Job: carry the push and pull between a PTFE bellows and the shaft that drives it, inside a pump's air chamber at up to 0.5 MPa. Thrust reaches 3.2 kN, towards the bellows.

Datum is the face that lies on the bellows' end. That end is flat and 100 mm across, solid inside 81.8 mm diameter. Six M3 cap screws (heads 5.5 mm across and 3 mm high, on 0.45 mm lock washers) pass through it on a 91 mm circle into clamp rings behind. The shaft is 12 mm in diameter, with a 19 mm head that sits in a recess in the bellows' end and bears on the datum face; it will be welded to you. Air must not get between you and the bellows. At the outer stop, the chamber's end wall is 8.6 mm from the datum face, and the chamber is 102 mm across there. Make 1,600 a year.

A flat disc does this job, so I laser-cut it from 6.35 mm 304 plate and mill only the details. It leaves 2.25 mm to the end wall at the outer stop. The diameter of 99 mm covers the screw circle and clears the chamber.

With so little room, the screw heads can't stand proud. Counterbores 6 mm wide and 3.5 mm deep take the 3.45 mm of head and washer, and leave 2.85 mm of steel under them.

To keep air out from behind, the datum face has an O-ring groove from 75 to 83 mm diameter, inside the screw holes. It is centred over the solid end, close to the clamped rim, where the PTFE is best backed. At 2.4 mm deep it squeezes a 3 mm cord by 20%.

The centre hole is a plain 12 mm. The shaft's head takes the thrust on the datum face, so the weld there has mainly to seal.

CAD program (CadQuery, mm):

```python
"""Drive plate."""

import cadquery as cq

PLATE_T = 6.35
CLEAR = {3: 3.4, 4: 4.5, 5: 5.5, 6: 6.6}  # ISO 273 holes
PLATE_D = 99
PLATE_SEAL_D = 79
GLAND_DEPTH = 2.4
GLAND_W = 4
CLAMP_PCD, CLAMP_SCREWS, CLAMP_SINK, CLAMP_SINK_D = 91, 6, 3.5, 6
SHAFT_D = 12

gland = (
    cq.Workplane("XY")
    .circle((PLATE_SEAL_D + GLAND_W) / 2)
    .circle((PLATE_SEAL_D - GLAND_W) / 2)
    .extrude(GLAND_DEPTH)
)

plate = (
    cq.Workplane("XY")
    .circle(PLATE_D / 2)
    .circle(SHAFT_D / 2)
    .extrude(PLATE_T)
    .cut(gland)
    .faces(">Z")
    .workplane(origin=(0, 0, PLATE_T))
    .polarArray(CLAMP_PCD / 2, 30, 360, CLAMP_SCREWS)
    .cboreHole(CLEAR[3], CLAMP_SINK_D, CLAMP_SINK)
)

result = plate
```
